Beside a laboratory tube rack, an upright carries a sliding clamp with an outlet arm and leads four silicone hoses, 3.2 mm outside, over to that arm. Heights are from the floor of its socket, a 10.1 mm bore 40 mm deep with a locking screw at 33.5 mm. The clamp has a 10.1 mm cross bore, is 16 mm high, and works with its middle at 173 mm; users move it from 163 to 203 mm. A screw with a 3 mm tip locks it, pressing on the upright from behind at the clamp's middle. The hoses come from behind, cross the upright in the arm's direction above the clamp, and arch down to outlets 32 to 89 mm away. A 30 N push on the arm puts 3.3 N m into the upright if it is downward, and up to 4.9 N m at the socket's mouth if it is level. Nothing may rise above 280 mm. Drips and wiping are normal; 300 a year.

Socket and clamp both have 10.1 mm bores, so 10 mm bright brass bar slides in them without turning its length. Chrome plating keeps it clean. A level push with the clamp right up acts 163 mm above the socket's mouth. At its 4.9 N m the stress is 4,890 N mm on 98 mm³, or 50 MPa, which brass carries easily.

Four cross holes take the hoses, one above the other, from 207.9 to 229.5 mm, 7.2 mm apart. They start above the clamp's working place, whose top is at 181 mm. If the clamp goes right up, its top is at 211 mm and it covers the lowest one, and that hose has to be drawn out first; a longer post would avoid that but stand higher. The holes are 3.4 mm, so a hose slides through with 0.2 mm to spare, and both mouths are countersunk so that no edge cuts it. The clamp's screw sets the height of the lowest hole: with the clamp at 203 mm its tip reaches up to 204.5 mm, and the hole's mouth starts at 205.6 mm, so the tip presses on whole bar with 1.1 mm to spare. With the holes 4 mm lower the mouth would reach from 201.6 to 206.2 mm, and above 200 mm the tip would sink in and burr it.

The top is a 10 mm ball on a 6.2 mm neck, turned from the same bar, and ends at 246.5 mm. The foot is chamfered to find the socket.

The model, in FreeCAD:

```python
"""Post. Its foot is on z = 0, the socket's floor; the heights in the constants are from the bench, 118 lower."""

import math
import FreeCAD as App
import Part
from FreeCAD import Vector

LEAD_IN = 0.5
POST_D = 10
POST_SHOULDER_Z = 351
POST_BALL_Z = 359.5
POST_NECK = (6.2, 4)  # least diameter, radius of the cove
HOSE_GUIDE_D = 3.4
HOSE_GUIDE_SINK = 4.6
HOSE_GUIDE_Z = (347.5, 340.3, 333.1, 325.9)  # the lowest mouth clears the tip of the clamp's screw, with the clamp right up at 321
SOCKET_TOP = 158
SOCKET_DEPTH = 40
POST_Z = SOCKET_TOP - SOCKET_DEPTH


def neck_points(ball_d, centre, neck, base):
    """Where the cove under a ball meets the ball, is narrowest, and stands on its base."""
    cove_x = neck[0] / 2 + neck[1]
    cove_z = centre - math.sqrt((ball_d / 2 + neck[1]) ** 2 - cove_x**2)
    share = ball_d / 2 / (ball_d / 2 + neck[1])
    blend = Vector(cove_x * share, 0, centre + (cove_z - centre) * share)
    foot = Vector(cove_x - math.sqrt(neck[1] ** 2 - (cove_z - base) ** 2), 0, base)
    return blend, Vector(neck[0] / 2, 0, cove_z), foot


def ball_top(ball_d, centre, neck, base):
    """Half the section of a ball on a coved neck that stands at height base."""
    blend, waist, foot = neck_points(ball_d, centre, neck, base)
    tip = Vector(0, 0, centre + ball_d / 2)
    middle = Vector(0, 0, base)
    section = [
        Part.LineSegment(tip, middle),
        Part.LineSegment(middle, foot),
        Part.Arc(foot, waist, blend),
        Part.Arc(blend, Vector(ball_d / 2, 0, centre), tip),
    ]
    return Part.Face(Part.Wire([curve.toShape() for curve in section]))


POST_TOP = (POST_D, POST_BALL_Z - POST_Z, POST_NECK, POST_SHOULDER_Z - POST_Z)

top = ball_top(*POST_TOP)
post = Part.makeCylinder(POST_D / 2, POST_SHOULDER_Z - POST_Z)
post = post.makeChamfer(LEAD_IN, [min(post.Edges, key=lambda e: e.CenterOfMass.z)])
post = post.fuse(top.revolve(Vector(0, 0, 0), Vector(0, 0, 1), 360)).removeSplitter()

# The drill and the 90 degree countersinks start clear of the post
clear = 1
sink_r = HOSE_GUIDE_SINK / 2 + clear
for z in HOSE_GUIDE_Z:
    start = Vector(-POST_D / 2 - clear, 0, z - POST_Z)
    post = post.cut(Part.makeCylinder(HOSE_GUIDE_D / 2, POST_D + 2 * clear, start, Vector(1, 0, 0)))
    for side in (1, -1):
        mouth = Vector(side * (POST_D / 2 + clear), 0, z - POST_Z)
        post = post.cut(Part.makeCone(sink_r, 0, sink_r, mouth, Vector(-side, 0, 0)))

result = post
Part.show(result)
```
